Background: the output stage of a 150 N m tightening spindle shares its load among four planet gears.

Requirements:
- Mesh with a sun of 19 teeth and a fixed ring of 69, module 0.6, 20°, straight, on a 13.2 mm orbit radius.
- Turn on a fixed 7 mm pin, on two needle cages 7 × 10 × 10 with no outer ring and a 4 mm spacer between them.
- Fit between hardened washers 24.2 mm apart.
- Carry 1,420 N at each mesh, in either direction, so 2,840 N on the pin. Speed on the pin is up to 1,060 rpm.
- Run in EP grease for 500,000 tightenings between overhauls.
- Yearly number: 4,000.

Half the difference between ring and sun gives 25 teeth. The tip is 16.2 mm, and neighbouring planets are 18.7 mm apart, so they clear each other by 2.5 mm.

The face is 24 mm, all that the washers allow with 0.1 mm play at each side. It is also the length of two cages and their spacer. If the load is even, the tooth root sees about 1,420/(24 × 0.6) × 3.1 = 310 MPa.

The needles have no outer ring, so the 10 mm bore is their race. A separate ring would eat into a rim that is only 1.75 mm thick under the teeth. Bore and flanks both need to be hard, which suits 16MnCr5: turned from bar, hobbed, case-hardened, then ground in the bore and on the end faces. The bore and the tooth tips are broken by 0.3 mm at both ends, so the cages enter easily and the washers aren't scraped. The ends of the flanks are drawn sharp, and are deburred before hardening.

The part in build123d (millimetres):

```python
"""Second planet."""

import math
from typing import NamedTuple
from build123d import *

EDGE = 0.3  # broken edges of the bore and the tooth tips
BLANK_D = 67  # how far a groove's cut reaches outward; this part has no grooves
MODULE = 0.6
PRESSURE_ANGLE = 20
BACKLASH = 0.04
FIRST_TEETH = 28
SECOND_TEETH = 25
PLANET_BORE = 10
FIRST_FACE = 10
SECOND_FACE = 24


class Teeth(NamedTuple):
    """Involute teeth, the first on +x. An inner gear or spline is given by the broach that cuts it."""

    count: int
    shift: float
    root_d: float
    tip_d: float
    thinner: float


def hobbed(count, shift=0.0):
    return Teeth(count, shift, MODULE * (count - 2.5 + 2 * shift), MODULE * (count + 2 + 2 * shift), BACKLASH)


FIRST_GEAR, SECOND_GEAR = hobbed(FIRST_TEETH), hobbed(SECOND_TEETH)


def polar(radius, degrees):
    return radius * math.cos(math.radians(degrees)), radius * math.sin(math.radians(degrees))


def flank(teeth, steps=2):
    """Radius and half angle of a tooth, from its root to its tip."""
    alpha = math.radians(PRESSURE_ANGLE)
    pitch_r = MODULE * teeth.count / 2
    base_r = pitch_r * math.cos(alpha)
    thick = MODULE * (math.pi / 2 + 2 * teeth.shift * math.tan(alpha)) - teeth.thinner
    first = max(base_r, teeth.root_d / 2)
    points = []
    for k in range(steps + 1):
        r = first + (teeth.tip_d / 2 - first) * k / steps
        roll = math.acos(base_r / r)
        points.append((r, math.degrees(thick / 2 / pitch_r + math.tan(alpha) - alpha - math.tan(roll) + roll)))
    return [(teeth.root_d / 2, points[0][1])] * (first > teeth.root_d / 2) + points


def toothed(teeth, turn=0, z=0):
    side, step = flank(teeth), 360 / teeth.count
    with BuildSketch(Plane.XY.offset(z)) as wheel:
        with BuildLine():
            for k in range(teeth.count):
                mid = turn + k * step
                for way in (-1, 1):
                    points = [polar(r, mid + way * half) for r, half in side]
                    if len(points) > 3:
                        Line(*points[:2])
                    ThreePointArc(*points[-3:])
                (root, foot), (tip, land) = side[0], side[-1]
                Line(polar(tip, mid - land), polar(tip, mid + land))
                ThreePointArc(polar(root, mid + foot), polar(root, mid + step / 2), polar(root, mid + step - foot))
        make_face()
    return wheel.sketch


def tooth_gaps(teeth, z=0):
    with BuildSketch() as gaps:
        Circle(teeth.tip_d / 2 + 1)
        add(toothed(teeth._replace(tip_d=teeth.tip_d + 0.1)), mode=Mode.SUBTRACT)
    return gaps.sketch.moved(Location((0, 0, z)))


class Turning(NamedTuple):
    """A half section, rear to front. Corners are (diameter, station) or (diameter, station, chamfer); grooves and recesses (diameter, from, to)."""

    outside: list
    inside: list = []
    grooves: list = []
    recesses: list = []

    @property
    def start(self):
        return self.outside[0][1]

    @property
    def end(self):
        return self.outside[-1][1]

    def contour(self, corners):
        """Radius and z of a run of corners, with its chamfers cut."""
        outer = corners is self.outside
        run = [(c[0] / 2, c[1] - self.start) for c in corners]
        run = [(0 if outer else 99, run[0][1]), *run, (0 if outer else 99, run[-1][1])]
        points = []
        for before, here, after, corner in zip(run, run[1:], run[2:], corners):
            for other in (before, after) if len(corner) > 2 else ():
                part = corner[2] / math.dist(here, other)
                points.append((here[0] + (other[0] - here[0]) * part, here[1] + (other[1] - here[1]) * part))
            points += [here] * (len(corner) == 2)
        return points


def half_section(turning):
    outside, inside = turning.contour(turning.outside), turning.contour(turning.inside) if turning.inside else []
    length = turning.end - turning.start
    front = [] if inside and inside[-1][1] == length else [(0, length)]
    rear = [] if inside and inside[0][1] == 0 else [(0, 0)]
    with BuildSketch(Plane.XZ) as section:
        with BuildLine():
            Polyline(*outside, *front, *inside[::-1], *rear, close=True)
        make_face()
        for d, a, b in turning.grooves:
            with Locations((d / 2, a - turning.start)):
                Rectangle(BLANK_D, b - a, align=(Align.MIN, Align.MIN), mode=Mode.SUBTRACT)
        for d, a, b in turning.recesses:
            with Locations((0, a - turning.start)):
                Rectangle(d / 2, b - a, align=(Align.MIN, Align.MIN), mode=Mode.SUBTRACT)
    return section.sketch


FIRST_PLANET, SECOND_PLANET = [  # the needles run in the hardened bore
    Turning([(teeth.tip_d, 0, EDGE), (teeth.tip_d, face, EDGE)], [(PLANET_BORE, 0, EDGE), (PLANET_BORE, face, EDGE)])
    for teeth, face in ((FIRST_GEAR, FIRST_FACE), (SECOND_GEAR, SECOND_FACE))]
blank = SECOND_PLANET
teeth = SECOND_GEAR

with BuildPart() as gear:
    revolve(half_section(blank), Axis.Z)
    extrude(tooth_gaps(teeth), blank.end - blank.start, dir=(0, 0, 1), mode=Mode.SUBTRACT)

result = gear.part
```
